- Purpose: links a drive motor's gearbox to the draw bolt that tensions its chain and then carries the chain's pull.
- Datum: the motor's output shaft; y forward, z up, x outward from the seat face beside the gearbox.
- Gearbox threads: M6 at y −30, z ±30.
- Draw bolt: M6, along y, at z 0 and x 6. It comes from a fixed lug whose face is at y −81.
- The motor moves 8 mm back and 2 mm forward. A lock nut 5.2 mm high sits on the lug's face.
- The chain wraps the shaft's sprocket at up to 32.4 mm radius, and overlaps this part's plane.
- Pull: 1.6 kN rated, 3.0 kN peak, forward.
- Oily, inside the hull.
- 50 a year.

The pull should pass close beside the chain, or it twists the motor on its cradle. That puts the part in the chain's own plane, so it has to reach round the sprocket. A hollow of 35 mm radius clears the chain by 2.6 mm.

I cut it from 12 mm 6061-T6 plate, thick enough for an M6 thread in its edge with 3 mm on each side. The back stands at y −56, which leaves 21 mm of thread and still clears the lock nut with the motor drawn right back.

Between the two gearbox bolts it works as a beam. At peak, 3,000 × 60 / 4 = 45 N m acts on a section 21 deep and 6 wide beside the thread: 102 MPa, well below yield. The bolt holes are 6.6 mm. It is tumbled to take off the edges and needs no coating.

CAD program (CadQuery, mm):

```python
"""Draw block. Sits on the gearbox's two rear bolts, beside the chain's line of pull, and is tapped for the draw bolt.

Here x = 0 is the middle of the plate's thickness, 6 outward from the seat face; y and z are measured from the motor's shaft.
"""

import math
import cadquery as cq


def polar(r, degrees):
    return r * math.cos(math.radians(degrees)), r * math.sin(math.radians(degrees))


CLEAR = {3: 3.4, 4: 4.5, 5: 5.5, 6: 6.6, 8: 9, 10: 11}
GEARBOX_BOLTS = [(-30, -30), (-30, 30)]
DRAW_BACK = 56
PLATE_T = 12


def lobed(plane, circles):
    """The outline of a band led anticlockwise round circles (u, v, r); a negative r is a hollow."""
    normals = []
    for (u, v, r), (u2, v2, r2) in zip(circles, circles[1:] + circles[:1]):
        normals.append(math.degrees(math.atan2(v2 - v, u2 - u) - math.acos((r - r2) / math.hypot(u2 - u, v2 - v))))
    outline = cq.Workplane(plane)
    for k, (u, v, r) in enumerate(circles):
        turn = (normals[k] - normals[k - 1]) % 360 - 360 * (r < 0)
        arc = [polar(r, normals[k - 1] + turn * f) for f in (0, 0.5, 1)]
        start, middle, end = [(u + du, v + dv) for du, dv in arc]
        outline = outline.lineTo(*start) if k else outline.moveTo(*start)
        outline = outline.threePointArc(middle, end)
    return outline.close()


low, high = GEARBOX_BOLTS
bar = (
    lobed("YZ", [(*low, 7), (0, 0, -35), (*high, 7), (6 - DRAW_BACK, 6, 6), (6 - DRAW_BACK, -6, 6)])
    .pushPoints([low, high])
    .circle(CLEAR[6] / 2)
    .extrude(PLATE_T / 2, both=True)
    .cut(cq.Workplane("XZ").circle(6 / 2).extrude(DRAW_BACK))
)

result = bar
```
